The seat cushion of a high chair is a foam pad in a skin made of two pieces, upper and lower. Design the piece; 10,000 are needed a year.

Sizes are from the foam's front edge on its centre line and its mid-height.
- Foam: 384 mm wide, 170 mm deep at the middle, 26 mm thick. Front bowed to 1,193 mm radius, rear to 393 mm, upper and lower edges rounded 7 mm.
- Foam's front notch: 56 mm wide, 26 mm deep.
- A 38 mm strap rises through the notch and must stay free.
- Chair sides: 402 mm apart.
- The lower piece carries two flat 25 × 100 mm hook tapes, 110 mm either side of centre. They run front to back, with their middles 71 mm behind the foam's front edge.
- Spilled food must wipe off, and no seam may lie where the child sits.

Polyester cloth with a wipe-clean coat, about 1 mm thick, lets spilled food wipe off. I put the seam at mid-height, round the cushion's widest line, which keeps stitches off the sitting face. The seam is not sealed: liquid that runs down to it can soak into the foam through the stitch holes, so spills should be wiped up at once.

Upper and lower pieces can then be identical. The outline is the same left and right, so one pattern turned over serves both, and either has a flat face for the hook tapes.

The seam allowance is 7 mm and is turned inward, where it fills the space round the smaller foam. The finished outline is therefore 7 mm larger all round: 398 mm wide, with 2 mm left at each side of the chair. The notch closes from 56 to 42 mm, which still clears the strap by 2 mm a side. Each piece stands 14 mm high with a 13 mm rounded edge, so the cloth is folded sharply only at the seam, where a crack in the coat would be off the sitting face.

The model, in CadQuery:

```python
"""Seat cover. Top and bottom are alike, and meet in a seam round the cushion; its allowances are turned in.
Drawn as the upper piece, with the seam at z = 0; the foam's front edge is at y = -113."""

import cadquery as cq

SEAT_FRONT, SEAT_R, BOW = -120, 45, 1200  # the front edge's place, the corners' radius and the front bow's radius
DISH_R = 400
CUSHION_W, CUSHION_REAR, CUSHION_T, CUSHION_EDGE = 398, 64, 28, 13
NOTCH_W, NOTCH_Y, NOTCH_R, NOSE_R = 42, -94, 6, 15
CLOTH = 1
HEM = 7
FAR = 600  # a length that runs clear past a piece


def bowed(inset, height):
    """A slab with a bowed edge toward -Y and round corners; its rear edge is bowed toward +Y."""
    dish = cq.Workplane("XY").center(0, CUSHION_REAR - DISH_R).circle(DISH_R - inset).extrude(height)
    sides = cq.Workplane("XY").rect(CUSHION_W - 2 * inset, 2 * FAR).extrude(height)
    return (
        cq.Workplane("XY")
        .center(0, SEAT_FRONT + BOW)
        .circle(BOW - inset)
        .extrude(height)
        .intersect(dish)
        .intersect(sides)
        .edges("|Z")
        .fillet(SEAT_R - inset)
    )


def cushion_slab(inset, height):
    notch = (
        cq.Workplane("XY")
        .center(0, NOTCH_Y + inset - FAR / 2)
        .rect(NOTCH_W + 2 * inset, FAR)
        .extrude(height)
        .edges("|Z")
        .fillet(NOTCH_R + inset)
    )
    return bowed(inset, height).cut(notch).edges("|Z").edges("<Y").fillet(NOSE_R - inset)


def seat_pad(inset):
    """The upper half of the cushion, from the seam up."""
    return (
        cushion_slab(inset, CUSHION_T / 2 - inset)
        .faces(">Z")
        .edges()
        .fillet(CUSHION_EDGE - inset)
    )


hem_layer = cq.Workplane("XY").rect(FAR, FAR).extrude(CLOTH)

cover = (
    seat_pad(0)
    .cut(seat_pad(CLOTH).cut(hem_layer))
    .cut(cushion_slab(HEM, CLOTH))
)

result = cover
```
